Each forepaw of a lying toy cat is a plush cover that needs a body inside, 60,000 pieces a year for both sides together.

Datum: the paw's middle line, at the point where its round front begins; heights are from the floor. The cover is widest at height 17, where it is 60 mm across, and its top is at 40. The front reaches 32 mm ahead of the datum. The cloth is 1 mm thick, and stitching draws the toes in by another 1 mm. A seam crosses the wrist about 23 mm behind the datum, and the leg must bend softly there. Underneath, the belly cloth is flat with its upper side at height 3, and the paw rests on it.

Left and right covers are mirror images that differ only in the way they point. People squeeze the paws, and the filling should spring back.

The two covers differ only in direction, so a body that is symmetrical about its middle line fits both, and one mould serves all the forepaws.

I mould it in soft foam, which springs back after a squeeze and needs no hand stuffing. Across, it is an ellipse 55 mm wide. That leaves 2.4 mm a side inside the cover's outline: 1 for the cloth, 1 for the drawn-in toes and 0.4 spare. The same allowance applies at the top.

The underside is cut flat at height 3, so the paw sits on the belly cloth without rocking. Toward the front the ellipses shrink to a blunt end about 28 mm ahead of the datum. The heel narrows to 85 percent and stops 14 mm behind it, so some 9 mm of empty cover remain before the wrist seam and the leg can bend there.

The widest line is level, at height 17, and the mould parts along it.

The model, in FreeCAD:

```python
"""Forepaw filling."""

import math
import FreeCAD as App
import Part
from FreeCAD import Vector

CLOTH = 1  # thickness of the cover's fur cloth
SOLE = 3  # top of the belly cloth, on which the paw rests
FORELEG = ([(-44, 46, 0, 18, 34), (-10, 56, 0, 27, 38), (22, 50, 8, 28, 33), (44, 42, 15, 25, 23), (58, 36, 17, 29, 23), (75, 32, 17, 30, 23)], 32)
TOE_DEPTH = 1
limb = FORELEG
heel = 14

(*_, z, wide, high), end, room = limb[0][-1], limb[1], CLOTH + TOE_DEPTH + 0.4
sections = []
for x, size in [(-heel, 0.85), (0, 1)] + [((end - room) * math.sin(a), math.cos(a)) for a in (0.45, 0.85, 1.2)]:
    ellipse = Part.Ellipse(
        Vector(x, (wide - room) * size, z),
        Vector(x, 0, z + (high - room) * size),
        Vector(x, 0, z),
    )
    sections.append(Part.Wire([ellipse.toShape()]))
filling = Part.makeLoft(sections, True, False, False, 8)
below = Part.makeBox(100, 100, 50, Vector(-50, -50, SOLE - 50))
filling = filling.cut(below)

result = filling
Part.show(result)
```
